Two fork joints on a robot arm are drawn tight by an M16 screw in the end of a 40 mm pin. The screw's head, 24 mm across, is smaller than the bore in which the pin sits, so a piece must bridge it.

Measure from the seat, z = 0, outward positive. The bore is 40 mm and the pin ends at z = -6. In one joint the seat is a milled face 58 mm across. In the other it is the end of a hardened bush, 50 mm outside. The pull is 45 kN, steady, with the joint swinging beside it. The screw must stay central. There is free space outward for at least 25 mm. 600 a year, the same piece for both joints.

The head pushes near the hole and the seat pushes back outside 40 mm, so the piece is bent like a dish. The turning moment is 45 kN x 13.6 mm / 2π = 97 N m per radian. A plain disc 8 mm thick would see about 900 MPa at the hole.

So I make it thicker just where it spans the bore. A spigot, 39.8 mm across and 5 deep, brings the middle to 13 mm and the stress to roughly 440 MPa, which quenched and tempered 42CrMo4 bears. The same spigot centres the washer, and ends 1 mm short of the pin, so the clamp load can't bypass the seat.

The rim is 56 mm across: it drops into the 58 mm seat and covers the bush. The hole is 17.5 mm. All of it is turned from bar.

CAD program (OpenSCAD, mm):

```openscad
// Fork washer. z = 0 on its seat; the spigot centres it in the lug's bore, and ends short of the pin.

$fn = 96;

LEAD_IN = 0.5;
CLEARANCE = 17.5; // M16
FORK_WASHER = [56, 8];
WASHER_SPIGOT = [39.8, 5];

rim = FORK_WASHER[0] / 2;
top = FORK_WASHER[1];
spigot = WASHER_SPIGOT[0] / 2;
low = -WASHER_SPIGOT[1];
hole = CLEARANCE / 2;

rotate_extrude()
    polygon([
        [hole, low],
        [spigot - LEAD_IN, low],
        [spigot, low + LEAD_IN],
        [spigot, 0],
        [rim, 0],
        [rim, top - 1],
        [rim - 1, top],
        [hole, top]
    ]);
```
